- Datum: axis and the joint with the housing; depths run rearward, to the cover's joint at 31 mm. Angles run anticlockwise from the right, seen from the rear with the connectors up.
- Job: carries a servo motor's rear bearing, position sensor and two connectors.
- Housing: bore 64; M4 x 35 screws on a 58 mm square; 3 mm dowel at 244° on a 70 mm circle.
- Bearing 28 x 8 at depth 1, with a 1.5 mm spring space behind. It slides 0.1 mm with heat; 70 N radial, 50 N axial.
- Sensor: 36.83 mm body from depth 14, true to the bearing; two M3 clamp screws 22 either side.
- Connectors on a flat 35 above the axis: centres 13.7 either side, depth 14.3; M2.5 screws on 19.8 mm squares. Plugs of 10 x 4.8 pass inward.
- Winding sockets, up to 10 x 4.8, come through at radius 24.9, 65° and 115°.
- Cover: spigot 63.96 x 4.2; M3 screws at ±28.7, ±22.
- One M4 earth screw. IP65. 3,000 a year.

So many openings and bosses at 3,000 a year justify a pressure die. The casting is A380 with 0.8° of draft and a 3.5 mm web. Its corners are cored 22 mm deep outside the seal, and a ribbed column stays round each M4 screw so that it clamps through solid metal.

Housing spigot, bearing seat and sensor pilot are turned in one grip, which keeps them true to each other; a hooked tool reaches the pilot through the 22 mm hole. The bearing seat is 28.014 mm, loose enough for the spring to move the bearing. The sensor's pilot is 2 mm deep.

Each port is 12 mm, because the largest plug measures 10.7 mm across its rounded corners. The two curved windows narrow with their draft from 6.2 mm to 6.0 mm, which clears the larger socket's outer corners by 0.23 mm, and their edges are broken.

The wall under the connectors is thinner than the inner M2.5 holes are deep. A ledge inside keeps those holes blind, so no water passes their threads.

The model, in CadQuery:

```python
"""Rear shield."""

import math
import cadquery as cq

FLANGE_T = 9
HOUSING_L = 81
SHIELD_L = 31
SHIELD_AT = FLANGE_T + HOUSING_L
FRAME = 70
LOBE_R = 6
LOBE_AT = FRAME / 2 - LOBE_R
GROOVE_PITCH, GROOVE_W, GROOVE_DEPTH, GROOVE_ROOT = 13, 2.4, 1.1, 0.4
GROOVES = [k * GROOVE_PITCH for k in range(-2, 3)]
SHIELD_DRAFT = 0.8
BODY_PCD = 70
SPIGOT_PLAY = 0.04
FLOAT_FIT = 0.014
LEAD = 0.4
PITCH = {2.5: 0.45, 3: 0.5, 4: 0.7}
LOBE_CLEARANCE = 4.8  # coarse series, as the holes that it meets are extruded
DRILL_POINT = 140
CORD_DEPTH = 1.15
CORD_GROOVE = 2
DOWEL_SLIP = 3.3
DOWEL_ANGLE = 244
DOWEL_SLIP_DEPTH = 4
REAR_BEARING, REAR_BEARING_AT = (12, 28, 8), 91
SPRING_ROOM = 1.5
REAR_BORE = 64
RESOLVER_GAP_D = 22
RESOLVER_AT, RESOLVER_PILOT, RESOLVER_SEAT_D = 104, 2, 36.85
CLAMP_R = 22
EARTH_R = 23.7
EARTH_ANGLE = 33
SOCKET_R = 24.9
PHASE_ANGLE = 65
SENSOR_ANGLE = 115
SHIELD_CORNER_R, TOP_STOCK = 1.5, 0.7
REAR_SPIGOT_L, REAR_CORD_AT, SPIGOT_INSIDE_R, ROOM_R, CAST_FILLET = 4.2, -1.8, 29.4, 30.9, 0.8
WEB_T, HUB_R, CLAMP_BOSS, EARTH_BOSS = 3.5, 20, 6, 8
LEDGE_W, LEDGE_AT = 12.6, 29.1  # keeps the holes of the inner connector screws blind
WINDOW_W, WINDOW_ARC, WINDOW_EDGE = 6.2, 18, 0.4
POCKET_FROM, POCKET_TO, POCKET_CUT, POCKET_DEPTH, COLUMN_D = 18.8, 31.6, 9.6, 22, 7.6
SHIELD_CBORE, SHIELD_CBORE_DEPTH = 8, 4.3
COVER_BORE, COVER_BORE_DEPTH = REAR_BORE, 4.5
PORT_D, PORT_X, PORT_TO = 12, 11.6, 23.5
BASE_TAP, BASE_DRILL, PAD_TAP, PAD_DRILL = 3.8, 4.5, 9.2, 10.7
PAD_AT = RESOLVER_AT + RESOLVER_PILOT - SHIELD_AT
COVER_SCREW_X = 28.7
COVER_SCREW_Y = 22
PLUG_X, PLUG_AT = 13.7, 104.3
BASE_HOLES = 19.8
ORIGIN, X_AXIS, Z_AXIS = (0, 0, 0), (1, 0, 0), (0, 0, 1)


def polar(r, angle):
    return r * math.cos(math.radians(angle)), r * math.sin(math.radians(angle))


def corners(half):
    return [(half, half), (-half, half), (-half, -half), (half, -half)]


LOBE_HOLES = corners(LOBE_AT)
DOWEL_HOLE = polar(BODY_PCD / 2, DOWEL_ANGLE)
COVER_HOLES = [(u * COVER_SCREW_X, v * COVER_SCREW_Y) for u, v in corners(1)]
CLAMP_HOLES = [(CLAMP_R, 0), (-CLAMP_R, 0)]
EARTH_HOLE = polar(EARTH_R, EARTH_ANGLE)
PORTS = [(PORT_X, PLUG_AT - SHIELD_AT), (-PORT_X, PLUG_AT - SHIELD_AT)]
BASE_SCREWS = [(x + u, PLUG_AT - SHIELD_AT + v) for x in (PLUG_X, -PLUG_X) for u, v in corners(BASE_HOLES / 2)]


def turned(points, angle=360):
    """A round feature, from (r, z) points."""
    return cq.Workplane("XZ").polyline(points).close().revolve(angle, (0, 0, 0), (0, 1, 0))


def drilled(d, depth, thread=0, thread_depth=0):
    """What a drill, and a tap after it, take out below z = 0; depth is that of the full diameter."""
    point = d / 2 / math.tan(math.radians(DRILL_POINT / 2))
    mouth = [(thread / 2, 0), (thread / 2, -thread_depth), (d / 2, -thread_depth)] if thread else [(d / 2, 0)]
    return turned([(0, 0), *mouth, (d / 2, -depth), (0, -depth - point)])


def tapped(thread, thread_depth, depth):
    return drilled(thread - PITCH[thread], depth, thread, thread_depth)


def spigot(bore, root, tip, cord_at):
    """The (r, z) outside of a spigot with its O-ring groove and lead-in, from root to tip."""
    r, floor, way = (bore - SPIGOT_PLAY) / 2, bore / 2 - CORD_DEPTH, math.copysign(1, tip - root)
    near, far = cord_at - way * CORD_GROOVE / 2, cord_at + way * CORD_GROOVE / 2
    return [(r, root), (r, near), (floor, near), (floor, far), (r, far), (r, tip - way * LEAD), (r - LEAD, tip)]


def groove(width, length, draft):
    """One lengthwise V groove in the face x = width / 2, drawn on past the face; it leans in with the draft."""
    x, reach = width / 2, 1 + 1 / GROOVE_DEPTH
    points = [(x + 1, -reach * GROOVE_W / 2), (x + 1, reach * GROOVE_W / 2), (x - GROOVE_DEPTH, 0)]
    section = cq.Wire.makePolygon([cq.Vector(*p) for p in points], close=True)
    section = section.fillet2D(GROOVE_ROOT, [min(section.Vertices(), key=lambda v: v.X)])
    way = cq.Vector(-length * math.tan(math.radians(draft)), 0, length)
    return cq.Workplane(obj=cq.Solid.extrudeLinear(section, [], way))


REAR_SPIGOT = spigot(REAR_BORE, 0, -REAR_SPIGOT_L, REAR_CORD_AT)
REAR_SEAT_END = REAR_BEARING_AT + REAR_BEARING[2] + SPRING_ROOM - SHIELD_AT
REAR_SEAT_R = (REAR_BEARING[1] + FLOAT_FIT) / 2  # G6, so that the bearing follows its spring in the cold too
REAR_SEAT = [(REAR_SEAT_R + LEAD, 0), (REAR_SEAT_R, LEAD), (REAR_SEAT_R, REAR_SEAT_END), (RESOLVER_GAP_D / 2, REAR_SEAT_END)]
RESOLVER_SEAT = [(RESOLVER_SEAT_D / 2 + 0.3, PAD_AT), (RESOLVER_SEAT_D / 2, PAD_AT - 0.3), (RESOLVER_SEAT_D / 2, PAD_AT - RESOLVER_PILOT), (RESOLVER_GAP_D / 2, PAD_AT - RESOLVER_PILOT)]
COVER_SEAT_BORE = [(COVER_BORE / 2 + LEAD, SHIELD_L), (COVER_BORE / 2, SHIELD_L - 0.7), (COVER_BORE / 2, SHIELD_L - COVER_BORE_DEPTH)]


def room():
    """The space behind the web, around the hub, its bosses and the ledge."""
    rear = SHIELD_L + 1
    space = turned([(0, rear), (ROOM_R + 0.7, rear), (ROOM_R, WEB_T), (HUB_R + 0.5, WEB_T), (HUB_R, PAD_AT), (0, PAD_AT)])
    for angles, width, end in (((0, 180), CLAMP_BOSS, CLAMP_R), ((EARTH_ANGLE,), EARTH_BOSS, EARTH_R)):
        boss = (
            cq.Workplane("XY", origin=(end - 6, 0, WEB_T - 0.5))
            .slot2D(12 + width + 0.8, width + 0.8)
            .workplane(offset=PAD_AT - WEB_T + 0.5)
            .slot2D(12 + width, width)
            .loft(ruled=True)
        )
        for angle in angles:
            space = space.cut(boss.rotate(ORIGIN, Z_AXIS, angle))
    ledge = (
        cq.Workplane("XY", origin=(0, LEDGE_AT - 0.6 + 8 / 2, WEB_T - 0.5))
        .placeSketch(cq.Sketch().rect(LEDGE_W + 1.2, 8).vertices().fillet(2))
        .extrude(SHIELD_L - COVER_BORE_DEPTH - WEB_T + 0.5, taper=1.5)
    )
    space = space.cut(ledge)
    floor = space.faces("<Z").edges().vals()
    boss_roots = space.edges().filter(
        lambda e: WEB_T + 1 < e.Center().z < PAD_AT - 1
        and math.hypot(e.Center().x, e.Center().y) < HUB_R + 1
        and e.geomType() != "LINE"
    ).vals()
    return space.newObject([*floor, *boss_roots]).fillet(CAST_FILLET)


def pocket():
    a, b, c, e, rib = POCKET_FROM, POCKET_TO, POCKET_FROM + POCKET_CUT, LOBE_AT - COLUMN_D / 2, 1.8
    mouth = [(a, c), ((a + c - rib) / 2, (a + c + rib) / 2), (e, e + rib), (e, b), (a, b)]
    return (
        cq.Workplane("XY")
        .placeSketch(cq.Sketch().polygon([*mouth, mouth[0]]).vertices().fillet(1.6))
        .extrude(POCKET_DEPTH, taper=math.degrees(math.atan(0.6 / POCKET_DEPTH)))
        .faces(">Z")
        .edges()
        .fillet(CAST_FILLET)
    )


def window():
    track, r = SOCKET_R, WINDOW_W / 2
    side = [(r + WINDOW_EDGE - 0.1, 0), (r - 0.1, WINDOW_EDGE), (r, WEB_T - WINDOW_EDGE), (r + WINDOW_EDGE, WEB_T), (r + WINDOW_EDGE + 0.05, WEB_T + 1)]
    slot = turned([*((track + u, z) for u, z in side), *((track - u, z) for u, z in side[::-1])], WINDOW_ARC)
    window_end = turned([(0, 0), *side, (0, WEB_T + 1)]).translate((track, 0, 0))
    return slot.union(window_end).union(window_end.rotate(ORIGIN, Z_AXIS, WINDOW_ARC))


section = (
    cq.Sketch()
    .rect(FRAME, FRAME + TOP_STOCK)
    .vertices(">Y")
    .fillet(SHIELD_CORNER_R)
    .reset()
    .vertices("<Y")
    .fillet(LOBE_R)
)
shield = cq.Workplane("XY", origin=(0, TOP_STOCK / 2, 0)).placeSketch(section).extrude(SHIELD_L, taper=SHIELD_DRAFT)

side_groove = groove(FRAME, SHIELD_L + 2, SHIELD_DRAFT)
for side in (0, 180, 270):
    for offset in GROOVES:
        shield = shield.cut(side_groove.translate((0, offset, 0)).rotate(ORIGIN, Z_AXIS, side))

front = -REAR_SPIGOT_L - 1
spigot_inside = turned([(0, front), (SPIGOT_INSIDE_R, front), (SPIGOT_INSIDE_R - 0.4, 0), (0, 0)]).faces(">Z").edges().fillet(1)
shield = shield.union(turned([(0, 0), *REAR_SPIGOT, (0, -REAR_SPIGOT_L)])).cut(spigot_inside).cut(room())

# for the stator's sockets; both edges are broken
socket_window = window()
for angle in (PHASE_ANGLE, SENSOR_ANGLE):
    shield = shield.cut(socket_window.rotate(ORIGIN, Z_AXIS, angle - WINDOW_ARC / 2))

# the corners are cored out, outside the seal; a ribbed column stays for the shield screw to clamp through
corner_pocket = pocket()
for angle in (0, 90, 180, 270):
    for core in (corner_pocket, corner_pocket.mirror("YZ")):
        shield = shield.cut(core.rotate(ORIGIN, Z_AXIS, angle))

top_stock = cq.Workplane("XZ", origin=(0, FRAME / 2, 0)).rect(2 * FRAME, 2 * FRAME).extrude(-2 * TOP_STOCK)
shield = (
    shield.cut(top_stock)
    .cut(turned([(0, 0), *REAR_SEAT, *RESOLVER_SEAT[::-1], (0, PAD_AT)]))
    .cut(turned([(0, SHIELD_L), *COVER_SEAT_BORE, (0, SHIELD_L - COVER_BORE_DEPTH)]))
)

rear_face = cq.Workplane("XY", origin=(0, 0, SHIELD_L))
shield = (
    shield.copyWorkplane(rear_face)
    .pushPoints(LOBE_HOLES)
    .cboreHole(LOBE_CLEARANCE, SHIELD_CBORE, SHIELD_CBORE_DEPTH)
    .copyWorkplane(rear_face)
    .pushPoints(COVER_HOLES)
    .hole(3, SHIELD_L - POCKET_DEPTH)
)

for places, thread in ((CLAMP_HOLES, 3), ([EARTH_HOLE], 4)):
    for x, y in places:
        shield = shield.cut(tapped(thread, PAD_TAP, PAD_DRILL).translate((x, y, PAD_AT)))

shield = shield.cut(drilled(DOWEL_SLIP, DOWEL_SLIP_DEPTH).rotate(ORIGIN, X_AXIS, 180).translate((*DOWEL_HOLE, 0)))

ports = cq.Workplane("XZ", origin=(0, PORT_TO, 0)).pushPoints(PORTS).circle(PORT_D / 2).extrude(-(FRAME / 2 - PORT_TO))
shield = shield.cut(ports)

base_hole = tapped(2.5, BASE_TAP, BASE_DRILL).rotate(ORIGIN, X_AXIS, -90)
for x, z in BASE_SCREWS:
    shield = shield.cut(base_hole.translate((x, FRAME / 2, z)))

result = shield
```
